A robot's wrist body swings in a fork. A reducer carries one side; this part is the pivot on the other, and the last motor's leads pass through it. Measure from the wrist body's side face, outward.

- Wrist body: a 58 mm port, 4 mm deep, with four M3 threads at 34 mm radius, at 45, 135, 225 and 305 degrees.
- Fork: its inner face is at 4 mm, with a 78 mm opening through which the part is fitted.
- Ball bearing, 50 mm bore, at 14 to 21 mm; lip seal for 50 mm at 7.5 to 13.5 mm. Both slide off with their cap, whose bore narrows to 42 mm from 22.5 to 25 mm.
- The leads, with plugs on their ends, come out beyond the bearing, are anchored there and wind loosely round the part as the wrist swings 115 degrees each way.
- A cover limits the length to 62 mm.
- Radial load about 0.9 kN. 300 a year.

Bearing, seal and cable reel lie in line, so the part is one stepped tube, turned from C45. At 0.9 kN the journal sees under 2 MPa; the cables decide its shape. A 36 mm bore lets the plugs through and still leaves a 7 mm wall at the journal.

A 3 mm pilot centres the tube in the port, and the journal is ground true to it. At 49.98 mm it lets the bearing slide off with its cap. The flange is 76 mm across to pass the fork's opening, and 3 mm thick, which leaves 1 mm to the fork's inner face. With its uneven holes it goes on one way only.

Beyond the journal the tube steps down to a 40 mm reel that ends at 59 mm. The leads leave through a notch 26 mm wide and 23 mm long in its end. Its long sides meet the reel's outside at about 50 degrees, and the leads would bend over a sharp edge there, so the notch is rounded to 0.5 mm along the reel's outside and bore. Two 3.5 mm holes take a tie that anchors them before they start to wind.

The model, in build123d:

```python
"""Trunnion."""

import math
from collections import namedtuple
from typing import NamedTuple
from build123d import *

FLIP = Rot(180, 0, 0)
TO_X = Plane.YZ.location
LEAD_IN = 0.5
SLIP = 0.03
FLOAT = 0.02
DRILL_POINT, JIG_DRILL_POINT = 140, 118
Metric = namedtuple("Metric", "pitch core clear head sink key")
METRIC = {3: Metric(0.5, 2.5, 3.4, 5.5, 6.5, 2.5), 4: Metric(0.7, 3.3, 4.5, 7, 8, 3), 5: Metric(0.8, 4.2, 5.5, 8.5, 10, 4),
          6: Metric(1, 5, 6.6, 10, 11, 5), 8: Metric(1.25, 6.8, 9, 13, 15, 6), 10: Metric(1.5, 8.5, 11, 16, 18, 8), 12: Metric(1.75, 10.2, 13.5, 18, 20, 10)}
CENTRE = [(0, 0)]


def polar(radius, angle):
    return radius * math.cos(math.radians(angle)), radius * math.sin(math.radians(angle))


def bolt_circle(d, count, start=0):
    return [polar(d / 2, start + 360 * k / count) for k in range(count)]


def corners(length, width):
    return [(i * length / 2, j * width / 2) for i, j in ((1, 1), (-1, 1), (-1, -1), (1, -1))]


def radial(angle, radius, z):
    """A face that looks away from the z axis."""
    return Rot(0, 0, angle) * Pos(radius, 0, z) * TO_X


class Holes(NamedTuple):
    """Like holes in one face, whose z points out of the metal."""
    face: Location
    d: float
    depth: float
    kind: str = "seat"  # seat (finished to size, with lead-in), relief, drill, sink, ream, jig ream, tap, tap through
    spots: list = CENTRE


Ring = namedtuple("Ring", "bore d width")
THIN_BEARING = Ring(50, 65, 7)
WRIST_PORT = 58
TRUNNION_FLANGE, TRUNNION_PILOT, TRUNNION_JOURNAL, TRUNNION_REEL = (76, 3), 3, 22, Ring(36, 40, 59)
TRUNNION_SCREWS = [polar(34, angle) for angle in (45, 135, 225, 305)]
LEAD_NOTCH, LEAD_NOTCH_DEPTH, LEAD_TIE_ANGLE, LEAD_TIE_Z, TIE_HOLE, TIE_PITCH = (26, 46, 4), 8, 105, 48, 3.5, 9
LEAD_NOTCH_EDGE = 0.5  # radius; the leads bend over it


def half_section(outside, inside=(), edge=LEAD_IN, grooves=()):
    """Half section of a round piece from steps (diameter, from z, to z), its outer corners chamfered. Grooves: (diameter, diameter, from z, to z)."""
    steps = [(0, *step, Mode.ADD) for step in outside] + [(0, *step, Mode.SUBTRACT) for step in inside]
    with BuildSketch() as section:
        for small, large, low, high, mode in steps:
            with Locations((small / 2, low)):
                Rectangle((large - small) / 2, high - low, align=Align.MIN, mode=mode)
        whole = section.face()
        outer = [v for v in section.vertices() if v.X > 0 and sum(whole.is_inside((v.X + x, v.Y + y)) for x, y in corners(0.02, 0.02)) == 1]
        if edge:
            chamfer(outer, edge)
        for small, large, low, high in grooves:
            with Locations((small / 2, low)):
                Rectangle((large - small) / 2, high - low, align=Align.MIN, mode=Mode.SUBTRACT)
    return Plane.XZ * section.sketch


def oblong(length, width, radius, x=0, y=0):
    with BuildSketch() as outline:
        with Locations((x, y)):
            RectangleRounded(length, width, radius)
    return outline.sketch


def ream_drill(d):
    """The stock drill that goes before a reamer."""
    return round(d) - (0.2 if d < 13 else 0.5)


def hole_profile(holes):
    """Radius and depth along one hole."""
    r, depth, cone = holes.d / 2, holes.depth, math.tan(math.radians(90 - DRILL_POINT / 2))
    if holes.kind == "tap":
        core, drilled = METRIC[holes.d].core / 2, depth + 2 * METRIC[holes.d].pitch
        return [(r, 0), (r, depth), (core, depth), (core, drilled), (0, drilled + core * cone)]
    if holes.kind == "jig ream":
        core = ream_drill(holes.d) / 2
        return [(r, 0), (r, depth), (core, depth), (0, depth + core / math.tan(math.radians(JIG_DRILL_POINT / 2)))]
    mouth = [(r + LEAD_IN, 0), (r, LEAD_IN)] if holes.kind in ("seat", "ream") else [(r, 0)]
    if holes.kind == "ream":
        core = ream_drill(holes.d) / 2
        return [*mouth, (r, depth), (core, depth), (core, depth + 1), (0, depth + 1 + core * cone)]
    return [*mouth, (r, depth), (0, depth)]


def cutters(*groups):
    """The room that the given holes take, to be subtracted."""
    rooms = []
    for holes in groups:
        with BuildPart() as one:
            with BuildSketch(Plane.XZ):
                Polygon(*[(r, -depth) for r, depth in reversed(hole_profile(holes))], (0, 0), align=None)
            revolve(axis=Axis.Z)
        rooms += [holes.face * Pos(*spot) * one.solid() for spot in holes.spots]
    return rooms


TRUNNION_HOLES = [Holes(FLIP, METRIC[3].clear, TRUNNION_FLANGE[1], "drill", [(x, -y) for x, y in TRUNNION_SCREWS])]
LEAD_NOTCH_FACE = radial(180, TRUNNION_REEL.d / 2, TRUNNION_REEL.width)
LEAD_TIE_HOLES = [Holes(radial(LEAD_TIE_ANGLE, TRUNNION_REEL.d / 2, LEAD_TIE_Z), TIE_HOLE, 4, "drill", bolt_circle(TIE_PITCH, 2, 90))]


def trunnion_blank(stock=0, more=0):
    with BuildPart() as trunnion:
        revolve(half_section([(WRIST_PORT - SLIP, -TRUNNION_PILOT, 0), (TRUNNION_FLANGE[0], 0, TRUNNION_FLANGE[1]), (THIN_BEARING.bore - FLOAT + 2 * stock, 0, TRUNNION_JOURNAL), (TRUNNION_REEL.d, 0, TRUNNION_REEL.width + more)],
                             [(TRUNNION_REEL.bore, -TRUNNION_PILOT, TRUNNION_REEL.width + more)]), Axis.Z)
    return trunnion.part


def lead_notch():
    return LEAD_NOTCH_FACE * Pos(0, 0, -LEAD_NOTCH_DEPTH) * oblong(*LEAD_NOTCH)


def reel_end():
    """What comes off a longer reel to leave its end, with both chamfers."""
    inner, outer, end = TRUNNION_REEL.bore / 2, TRUNNION_REEL.d / 2, TRUNNION_REEL.width
    top = end + LEAD_NOTCH[1] + 1
    with BuildPart() as room:
        with BuildSketch(Plane.XZ):
            Polygon((inner - LEAD_IN, end - 2 * LEAD_IN), (inner + LEAD_IN, end), (outer - LEAD_IN, end), (outer + LEAD_IN, end - 2 * LEAD_IN),
                    (outer + LEAD_IN, top), (inner - LEAD_IN, top), align=None)
        revolve(axis=Axis.Z)
    return room.part


with BuildPart() as trunnion:
    add(trunnion_blank(more=LEAD_NOTCH[1]))  # in a longer reel the notch is a closed window, which is rounded before the end is cut
    extrude(lead_notch(), amount=LEAD_NOTCH_DEPTH + 1, mode=Mode.SUBTRACT)
    window = trunnion.edges().filter_by(lambda e: e.center().X < 0 and abs(e.center().Z - TRUNNION_REEL.width) < LEAD_NOTCH[1] / 2 + 1)
    fillet(window.filter_by(Axis.X, reverse=True), LEAD_NOTCH_EDGE)
    add(reel_end(), mode=Mode.SUBTRACT)
    add(cutters(*TRUNNION_HOLES, *LEAD_TIE_HOLES), mode=Mode.SUBTRACT)

result = trunnion.part
```
